A motor hangs under a welding table that tilts 90° each way, and its leads arrive in a 28 mm corrugated conduit; this part must hold the conduit so that no pull, taken as 100 N, reaches the motor's plugs. It mounts on an upright flat, 36 mm wide and 23 high, with two M6 threads 20 mm apart across its middle, which is the datum. On the centre line below, the plugs lie 120 and 151 mm down, up to 24 mm across, and stand 10 mm proud of the flat's plane; the motor ends 166 mm down. The conduit's clamp has an M8 stud 10 mm long, and 200 sets are built a year.

The conduit should end beside the plugs, low enough for its leads to turn up into them without a tight bend. So the stay starts at the flat, runs down and to one side, and holds the clamp 70 mm off the centre line and 150 mm down. Its arm passes the upper plug with almost 40 mm to spare, and ends 162 mm down, just above the motor's end.

It is a flat piece of 10 mm 6061, laser-cut and anodised. That thickness gives the M8 stud its full 10 mm of thread without a nut.

A pull square to the plate is the worst case. At the arm's root, about 24 mm wide, 100 N × 139 mm on 393 mm³ makes 35 MPa. The stay is stressed most beside the flat's edge, 18 mm off the centre line, where it is 22 mm high. There the pull twists it by 100 N × 150 mm, which on 550 mm³ makes 27 MPa of shear, and bends it by 100 N × 52 mm, which on 367 mm³ makes 14 MPa. Together that equals about 49 MPa of tension, and 6061-T6 yields at 240 MPa. Two 6.6 mm holes take the M6 screws, and the pair also stops the stay from turning.

CAD program (CadQuery, mm):

```python
"""Conduit stay. Takes the conduit's pull off the table motor's plugs."""

import cadquery as cq

CLEAR = {3: 3.4, 4: 4.5, 5: 5.5, 6: 6.6, 8: 9, 10: 11, 12: 13, 16: 18}

STAY_T = 10
CONDUIT_STAY_HOLES = [(-10, 0), (10, 0)]
CONDUIT_CLAMP = [(-70, -150)]

# corners (u, v, radius)
outline = [(20, 11, 4), (-40, 11, 10), (-84, -162, 6), (-62, -162, 6), (-22, -11, 8), (20, -11, 4)]

stay = cq.Workplane("XY").polyline([(u, v) for u, v, r in outline]).close().extrude(STAY_T)
for u, v, r in outline:
    stay = stay.edges(cq.selectors.NearestToPointSelector((u, v, STAY_T / 2))).fillet(r)

result = (
    stay.faces(">Z")
    .workplane(origin=(0, 0, STAY_T))
    .pushPoints(CONDUIT_STAY_HOLES)
    .hole(CLEAR[6])
    .pushPoints(CONDUIT_CLAMP)
    .hole(8)  # M8, tapped through
)
```
